- Props the back of a flared guide that steers containers onto a vehicle's deck.
- Datum: inner foot of the guide plate, on the deck pad; x outward, z up.
- The guide is 12 mm plate. Its back runs up from x 12, turns outward at (12, 78), turns over at (136, 379) and ends at (250, 324). Both bends have 36 mm radius on this side.
- The guide stands on a 20 mm base plate that reaches from x 12 to 255; a weld runs in the corner between them.
- Load: a 40 t box shoved sideways at 1.5 m/s² leans on two guides with two ribs each, so 15 kN a rib, at worst near the top.
- A guide weighs up to 120 kg and is lifted off by shackle.
- 840 a year.

The rib fills the space behind the guide, so that the plate is backed over its whole slope and under its lip. Laser cutting follows that outline, bends included, at no extra cost.

Its outer edge drops straight from the lip's end to the base, which leaves a foot 226 mm wide beside the corner weld. With 15 mm S355 the stress there is 15,000 × 355 / (15 × 226² / 6) = 42 MPa. Knocks from containers are hard to predict, so I keep that reserve.

The inner lower corner is cut by 12 mm to clear the weld between guide and base.

A 40 mm hole at x 215, z 220 takes the lifting shackle. Guide and base leave only the rib's outer edge free, and a 2 t shackle spans about 48 mm, so the hole lies close to that edge, with 15 mm of plate outside it. In the middle of the rib, at x 130, z 100, it would have 100 mm of plate outside it. It would also lie below the guide's centre of gravity, at about z 145, so that the guide could turn over on the hook. From z 220 the guide hangs tilted, but steady. Across the hole the rib keeps a section modulus of 45,400 mm³, and the bending stress is 15,000 × 155 / 45,400 = 51 MPa, a little more than at the foot.

The model, in FreeCAD:

```python
"""Tall rib, drawn flat from the brief's datum: x outward, y up (the brief's z), z through its thickness."""

import FreeCAD as App
import Part
from FreeCAD import Vector

GUIDE_T = 12
GUIDE_R = 36
GUIDE_RIB_T = 15
GUIDE_BASE_T = 20
GUIDE_W = 255
GUIDE_FLARE = 130
GUIDE_FOOT = 80
GUIDE_LIP_DROP = 60
GUIDE_TALL = 395
TALL_RIB_EYE = (215, 220, 40)  # a hole for a shackle, near the free edge of each tall rib: x, height, diameter
CORNER_CHAMFER = 12


def offset_path(path, t):
    """The line that runs t to the left of a path."""
    ways = [(b - a).normalize() for a, b in zip(path, path[1:])]
    lefts = [Vector(-w.y, w.x, 0) for w in ways]
    mitres = [lefts[0], *((a + b) * (1 / (1 + a.dot(b))) for a, b in zip(lefts, lefts[1:])), lefts[-1]]
    return [p + m * t for p, m in zip(path, mitres)]


def guide_path(height):
    return [
        Vector(GUIDE_W, height - GUIDE_LIP_DROP, 0),
        Vector(GUIDE_FLARE, height, 0),
        Vector(0, GUIDE_FOOT, 0),
        Vector(0, 0, 0),
    ]


height = GUIDE_TALL

lip, ridge, knee, _ = offset_path(guide_path(height), GUIDE_T)

profile = Part.makePolygon([
    lip,
    ridge,
    knee,
    Vector(GUIDE_T, GUIDE_BASE_T + CORNER_CHAMFER, 0),
    Vector(GUIDE_T + CORNER_CHAMFER, GUIDE_BASE_T, 0),
    Vector(lip.x, GUIDE_BASE_T, 0),
    lip,
])
rib = Part.Face(profile).extrude(Vector(0, 0, GUIDE_RIB_T))

# the ridge and the knee follow the inside of the guide's bends
middles = [corner + Vector(0, 0, GUIDE_RIB_T / 2) for corner in (ridge, knee)]
bends = [e for e in rib.Edges if any((e.CenterOfMass - m).Length < 0.001 for m in middles)]
rib = rib.makeFillet(GUIDE_R, bends)

x, y, d = TALL_RIB_EYE
result = rib.cut(Part.makeCylinder(d / 2, GUIDE_RIB_T + 2, Vector(x, y, -1)))
Part.show(result)
```
